A pinion slides by hand onto a servo motor's keyed shaft, and this part keeps it there.

Interfaces, measured from the pinion's end face:
- The face is flat out to 73 mm diameter. Its bore is 35.03 mm, with a 0.5 mm chamfer and a keyway 10 mm wide that reaches a radius of 20.8 mm.
- The shaft ends 1 mm inside the bore and has a central M8 thread, 19 mm deep.
- Other gears pass 11 mm in front of the face. Nothing may touch them.

The pinion must be pressed against the shaft's shoulder with 15 kN, so that friction carries the motor's rated 24 N m and the key doesn't fret. The joint runs in grease and reverses constantly. It has to come apart for service without a puller.

Yearly need: 100.

Only 11 mm is free in front of the pinion, and that settles the shape. A plain disc under a cap screw would need its own thickness plus 8 mm of head. I use a disc 6.35 mm thick with a countersink for a flush M8 screw, which leaves 4.6 mm of clearance.

The disc is 44 mm across. It covers the keyway, so the key can't creep out, and bears on a ring 4 mm wide round the bore's chamfer. That is about 470 mm² without the keyway, so 15 kN presses with 32 MPa. The shaft ends 1 mm short of the face, so the whole force goes into the pinion.

The 90° countersink is 17.92 mm wide and about 4.5 mm deep. Below it, 1.9 mm of the 9 mm hole stays straight.

Nothing in the disc locks the screw. Its grip is short and the joint reverses constantly, so a dry screw could work loose, and after 4.6 mm its head would meet the gears. I therefore have both threads degreased and the screw set with medium-strength threadlocker, which a hex key still undoes for service. Whoever refits the screw cleans the threads and applies fresh threadlocker.

The disc is laser-cut from S355 plate, then drilled and countersunk. At 100 a year it needs no tooling.

CAD program (build123d, mm):

```python
"""Waist keeper."""

from collections import namedtuple
from build123d import *

Seat = namedtuple("Seat", "plane d rise lead points", defaults=(0, ((0, 0),)))  # round floor on the plane, open for rise above it
Drill = namedtuple("Drill", "plane points d depth through sink", defaults=(True, 0))  # sink: the diameter of its countersink
Ream = namedtuple("Ream", "plane points d depth through", defaults=(False,))


def band(bore, d, z0, z1):
    return [(bore, z0), (d, z0), (d, z1), (bore, z1)]


def on_z(z, way=1, x=0, y=0):
    return Plane((x, y, z), (1, 0, 0), (0, 0, way))


PITCH = {3: 0.5, 4: 0.7, 5: 0.8, 6: 1, 8: 1.25, 10: 1.5, 12: 1.75, 16: 2, 20: 2.5, 24: 3}
CLEAR = {3: 3.4, 4: 4.5, 5: 5.5, 6: 6.6, 8: 9, 10: 11, 12: 13.5, 16: 17.5, 20: 22}
END_SCREW = 8  # set with medium-strength threadlocker, both threads degreased
END_SINK = 17.92
KEEPERS = {"Waist": 44, "Wrist": 28}
KEEPER_T = 6.35
KEEPER_CUTS = [Drill(on_z(KEEPER_T), [(0, 0)], CLEAR[END_SCREW], KEEPER_T, sink=END_SINK)]
CUT = Mode.SUBTRACT


def polygon(points, radii=0):
    """A flat face; radii is one radius for all corners, or {corner: radius}."""
    sense = sum(a[0] * b[1] - a[1] * b[0] for a, b in zip(points, [*points[1:], points[0]]))
    with BuildSketch() as sketch:
        Polygon(*(points if sense > 0 else points[::-1]), align=None)
        if isinstance(radii, dict):
            for k, radius in radii.items():
                fillet(sketch.vertices().sort_by_distance((*points[k], 0))[0], radius)
        elif radii:
            fillet(sketch.vertices(), radii)
    return sketch.sketch


def turned(outline, plane=Plane.XY, mode=Mode.ADD):
    half = Plane(plane.origin, plane.x_dir, -plane.y_dir) * polygon([(d / 2, z) for d, z in outline])
    return revolve(half, Axis(plane.origin, plane.z_dir), mode=mode)


def pitch_of(tap):
    return tap.pitch or PITCH[tap.d]


def hole_outline(cut):
    if isinstance(cut, Seat):
        lead = [(cut.d, cut.rise - cut.lead), (cut.d + 2 * cut.lead, cut.rise)] if cut.lead else [(cut.d, cut.rise)]
        return [(0, 0), (cut.d, 0), *lead, (0, cut.rise)]
    if isinstance(cut, Drill) and cut.sink:
        return [(0, 0.5), (cut.sink + 1, 0.5), (cut.d, (cut.d - cut.sink) / 2), (cut.d, -cut.depth - 1), (0, -cut.depth - 1)]
    if cut.through:
        return band(0, cut.d, -cut.depth - 1, 0.5)
    if isinstance(cut, Drill):
        return [(0, 0.5), (cut.d, 0.5), (cut.d, -cut.depth), (0, -cut.depth - 0.3 * cut.d)]
    if isinstance(cut, Ream):
        return [(0, 0.5), (cut.d, 0.5), (cut.d, -cut.depth), (cut.d - 0.5, -cut.depth), (0, -cut.depth - 0.3 * (cut.d - 0.5))]
    core, deep = cut.d - pitch_of(cut), cut.depth + 2 * pitch_of(cut)
    return [(0, 0.5), (cut.d, 0.5), (cut.d, -cut.depth), (core, -cut.depth), (core, -deep), (0, -deep - 0.3 * core)]


def solid_of(outline, plane=Plane.XY):
    with BuildPart() as piece:
        turned(outline, plane)
    return piece.part


def machine(cuts):
    """Cuts the seats, then the holes."""
    for seats in (True, False):
        tools = [(cut, solid_of(hole_outline(cut))) for cut in cuts if isinstance(cut, Seat) == seats]
        if tools:
            add([cut.plane.location * Pos(*point) * tool for cut, tool in tools for point in cut.points], mode=CUT)


def keeper_face(size):
    with BuildSketch() as sketch:
        Circle(KEEPERS[size] / 2)
    return sketch.sketch


face = keeper_face("Waist")
thickness = KEEPER_T
cuts = KEEPER_CUTS

with BuildPart() as piece:
    extrude(face, thickness)
    machine(cuts)

result = piece.part
```
